A hose coupling sits on top of a slim brass riser outside a vacuum lifter's housing. Plugging the hose in pushes the coupling sideways by hand, say 150 N, and the riser stands on a fitting 134 mm below, which that push would twist loose. Rental use adds knocks. Please design a stay that steadies the riser near its top.

Datum: the midpoint between two M4 threads in an aluminium end cap, 60 mm apart on a horizontal line. Out is square to the cap, up is along the riser.
- The riser's upper elbow has a round vertical leg, 18 mm in diameter. Its axis is 25.2 mm out from the cap's face, midway between the threads.
- The leg spans 6 to 20 mm above the datum.
- The push runs parallel to the line of the threads, 28 mm above the datum.

The riser is already assembled when the two meet, and moves straight towards the cap, so one must slide onto the other. 150 a year.

The push is 150 N x 134 mm = 20 N m at the lower fitting, so the leg needs a firm stop on both sides, close under the coupling. An angle of 3 mm DC01 gives it: laser-cut, bent once, drilled and zinc-plated.

The foot lies on the cap with two 4.5 mm holes, 60 mm apart. The shelf stands out 10 to 13 mm above them, at the middle of the elbow's leg and about 16 mm below the line of the push.

A slot 18.6 mm wide makes the shelf a fork, with 0.3 mm clearance on each side of the leg. It is open at the front, so stay and riser slide together. The shelf reaches 34 mm from the cap, which carries the prongs well past the leg's axis.

At 76 mm overall, each prong is 28.7 mm wide and stiff in the direction of the push. The outer corners are rounded to 3 mm, because hands come here with every hose change.

CAD program (CadQuery, mm):

```python
"""Coupling stay. A fork round the elbow under the coupling; it takes the push of plugging in, and knocks.
The origin is the datum, on the cap's face; x runs along the line of the threads, z points out and y points down."""

import cadquery as cq

CLEAR = {3: 3.4, 4: 4.5, 5: 5.5, 8: 9}
TANK_L = 222
CAP_T = 8
GASKET_GAP = 0.8
COUPLING_Y = 145
STAY_PITCH = 60
STAY_T = 3
STAY_W = 76
STAY_FOOT = 6
STAY_SHELF = 13
STAY_REACH = 34
STAY_FORK = 18.6
CAP_FACE = TANK_L / 2 + GASKET_GAP + CAP_T

# the bent sheet, with an inner radius of its own thickness
stay = (
    cq.Workplane("YZ")
    .moveTo(STAY_FOOT, 0)
    .lineTo(2 * STAY_T - STAY_SHELF, 0)
    .tangentArcPoint((-STAY_SHELF, 2 * STAY_T), relative=False)
    .lineTo(-STAY_SHELF, STAY_REACH)
    .lineTo(STAY_T - STAY_SHELF, STAY_REACH)
    .lineTo(STAY_T - STAY_SHELF, 2 * STAY_T)
    .tangentArcPoint((2 * STAY_T - STAY_SHELF, STAY_T), relative=False)
    .lineTo(STAY_FOOT, STAY_T)
    .close()
    .extrude(STAY_W / 2, both=True)
    .edges("(|Y and >Z) or (|Z and >Y)")
    .fillet(STAY_T)
)

fork = (
    cq.Workplane("XZ")
    .center(0, COUPLING_Y - CAP_FACE + STAY_FORK / 2)
    .slot2D(2 * STAY_FORK, STAY_FORK, 90)
    .extrude(STAY_SHELF)
)
holes = (
    cq.Workplane("XY")
    .rarray(STAY_PITCH, 1, 2, 1)
    .circle(CLEAR[4] / 2)
    .extrude(STAY_T)
)

result = stay.cut(fork).cut(holes)
```
